Behind a micromanipulator's moving tower stands a driver board that needs a housing, open toward the tower so that the board and its plugs can be reached; 280 are needed a year, for dry laboratories. From the housing's front face (x back), mid-plane (y) and seat (z up), the board is 34 by 41 by 1.6 mm, centred at z = 30 with its back at x = 10.5, and has M2 fixings at (y, z) = (12.5, 12.7) and (-12.5, 47.3); a soft pad, 16 by 24 mm and 5.5 thick when pressed, of 6 W/mK, must carry up to 7 W from it into the housing. M2.5 screws come up at x = 11, y = ±12, a lead rises at x = 5.5, y = -5, a 2.5 mm cable with a 4.5 mm square grommet leaves at the back at y = 4.6, both with plugs already on, a 1.9 mm lid closes the front flush, and neighbours leave 40 mm of width and 65 of height.

Heat settles the material. The pad drops 7 × 0.0055 / (6 × 0.016 × 0.024) = 17 K on its way to the wall, so the wall itself must conduct and spread it. A moulded plastic box would not, and 280 a year would hardly repay its mould. I mill the guard from 6061-T6.

It is 39 mm wide, 62 high and 18 deep, with side and back walls of 2 mm. The inside steps down in three depths from the front: a 1.9 mm recess for the lid, the board's pocket, and a deeper room for the pad. Between the last two, a ledge at top and bottom carries the board and its M2 threads.

A well, 17.6 mm wide, is open at the bottom, so cable and lead are laid in from below with their plugs on. A notch at the back takes the grommet, and the base then shuts it in. The top rear edge is rounded at 15 mm.

CAD program (build123d, mm):

```python
"""Guard. The housing of the driver board, open toward the tower. Its front face lies at x = 41, and its seat at z = 20."""

from build123d import *

PITCH = {1.6: 0.35, 2: 0.4, 2.5: 0.45, 3: 0.5, 4: 0.7, 5: 0.8, 6: 1}
LARGE_R = 3.3
WIDTH = 39
LENGTH = 59
HEIGHT = 82
COVER_T = 1.9
GUARD_X = 41
GUARD_Z = 20
GUARD_R = 15
EDGE_BREAK = 0.5
GUARD_SCREWS = [(52, y) for y in (-12, 12)]
LID_W = 35
CABLE_EXIT = 4.6
CABLE_NOTCH = 4.5
PLUG_WELL = 17.6
BOARD_X = 51.5
BOARD_Z = 50
BOARD_H = 41
BOARD_HOLES = [(-12.5, -17.3), (12.5, 17.3)]
X, Y, Z = Vector(1, 0, 0), Vector(0, 1, 0), Vector(0, 0, 1)
CUT = Mode.SUBTRACT
UPRIGHT = (Align.CENTER, Align.CENTER, Align.MIN)


def round_corners(sketch, *corners):
    for u, v, radius in corners:
        fillet(sketch.vertices().sort_by_distance((u, v, 0))[0], radius)


def outline(*corners):
    """A sketch through corners (u, v) or (u, v, radius)."""
    with BuildSketch() as s:
        Polygon(*[c[:2] for c in corners], align=None)
        round_corners(s, *[c for c in corners if len(c) == 3])
    return s.sketch


def window(u0, u1, v0, v1, radius=0):
    with BuildSketch() as s:
        with Locations(((u0 + u1) / 2, (v0 + v1) / 2)):
            RectangleRounded(u1 - u0, v1 - v0, radius) if radius else Rectangle(u1 - u0, v1 - v0)
    return s.sketch


def prism(sketch, axis, start, end, mode=Mode.ADD):
    """Extrudes a sketch along an axis: (u, v) is (y, z) along x, (x, z) along y and (x, y) along z."""
    plane, way = {"x": (Plane.YZ.offset(start), X), "y": (Plane.XZ.offset(-start), Y), "z": (Plane.XY.offset(start), Z)}[axis]
    extrude(plane * sketch, end - start, dir=way, mode=mode)


def across(sketch, width, mode=Mode.ADD):
    prism(sketch, "y", -width / 2, width / 2, mode)


def slab(x0, x1, y0, y1, z0, z1, mode=Mode.ADD):
    with Locations(((x0 + x1) / 2, (y0 + y1) / 2, (z0 + z1) / 2)):
        Box(abs(x1 - x0), abs(y1 - y0), abs(z1 - z0), mode=mode)


def peg(way, points, d, length, mode=Mode.ADD):
    with Locations(*[Plane(p, z_dir=way) for p in points]):
        Cylinder(d / 2, length, align=UPRIGHT, mode=mode)


def bore(way, mouths, *steps, sink=0):
    """Holes that go in along way, in steps of (diameter, depth); sink is the diameter of a 90 degree countersink."""
    for d, depth in steps:
        peg(way, mouths, d, depth, CUT)
    if sink:
        with Locations(*[Plane(p, z_dir=way) for p in mouths]):
            Cone(sink / 2, steps[0][0] / 2, (sink - steps[0][0]) / 2, align=UPRIGHT, mode=CUT)


def tapped(way, mouths, size, depth):
    """Blind threads, with the tap drill's run-on below them."""
    bore(way, mouths, (size, depth), (size - PITCH[size], depth + 2.5 * PITCH[size]))


def side_edges(builder):
    """The outlines of a profile's two sides."""
    faces = builder.faces().sort_by(Axis.Y)
    return [*faces[0].edges(), *faces[-1].edges()]


w, h, lid = LID_W / 2, BOARD_H / 2 + 0.5, GUARD_X + COVER_T
with BuildPart() as p:
    across(outline((GUARD_X, GUARD_Z), (LENGTH, GUARD_Z), (LENGTH, HEIGHT, GUARD_R), (GUARD_X, HEIGHT)), WIDTH)
    chamfer([e for e in side_edges(p) if e.center().Z > GUARD_Z + 1], EDGE_BREAK)
    prism(window(-w, w, GUARD_Z + 1, HEIGHT - 2.5, LARGE_R), "x", GUARD_X, lid, CUT)
    prism(window(-w, w, BOARD_Z - h, BOARD_Z + h, LARGE_R), "x", GUARD_X, BOARD_X, CUT)
    prism(window(-w, w, BOARD_Z - h + 6.5, BOARD_Z + h - 6.5, LARGE_R), "x", GUARD_X, LENGTH - 2, CUT)
    tapped(X, [(BOARD_X, -u, BOARD_Z + v) for u, v in BOARD_HOLES], 2, 4)
    tapped(Z, [(x, y, GUARD_Z) for x, y in GUARD_SCREWS], 2.5, 4.7)
    slab(GUARD_X, LENGTH - 2, -PLUG_WELL / 2, PLUG_WELL / 2, GUARD_Z, BOARD_Z, CUT)  # the 2.5 mm cable and the rising lead are laid in from below with their plugs on
    slab(LENGTH - 2, LENGTH, CABLE_EXIT - CABLE_NOTCH / 2, CABLE_EXIT + CABLE_NOTCH / 2, GUARD_Z, GUARD_Z + CABLE_NOTCH, CUT)

result = p.part
```
